This piece centres a live contact in a 50 ohm coaxial port, and stops it moving along its axis. Two sit in each port, one on either side of the contact's collar.

The seat is a 10 mm bore in a brass shell. The contact's shank is 3.04 mm, its collar 4.3 mm. Between the collar and the stop at the far end there is 5 mm to fill. That stop is a flat ring, open in the middle to 7 mm at one end of the port and 8 mm at the other.

A plug's pin pushes or pulls with up to 27 N, through the collar. The line should stay within 2 ohm of 50 up to 1000 MHz. The port is assembled by pushing the pieces together, and they must not fall out before it is screwed down. Temperature is -40 to +50 °C. We use 12,000 a year.

With 10 mm outside and 3.04 mm inside, 50 ohm needs a dielectric constant of (60 × ln(10/3.04) / 50)² = 2.04. PTFE has 2.1 and gives 49 ohm, so a solid sleeve will do, with no holes or steps to tune it. PTFE also stays usable over the whole temperature range.

The sleeve is turned from rod, drilled and parted off, 5 mm long. It is 10.09 mm across for a light press in the seat, and its 3.0 mm bore grips the shank by 0.04 mm, so the set holds together during assembly. A 0.3 mm chamfer on one outer edge leads it into the seat.

At 27 N the collar bears on 7.3 mm², which is 3.7 MPa. PTFE carries that for a plug's short push; it would creep under a lasting one.

The part in CadQuery (millimetres):

```python
"""Insulator."""

import cadquery as cq

SEAT_D, INSULATOR_L, INSULATOR_BORE, INSULATOR_CHAMFER = 10, 5, 3, 0.3
SEAT_PRESS = 0.09  # interference of the PTFE

result = (
    cq.Workplane("XY")
    .circle((SEAT_D + SEAT_PRESS) / 2)
    .extrude(INSULATOR_L)
    .faces(">Z")
    .edges()
    .chamfer(INSULATOR_CHAMFER)
    .faces(">Z")
    .workplane(origin=(0, 0, 0))
    .hole(INSULATOR_BORE)
)
```
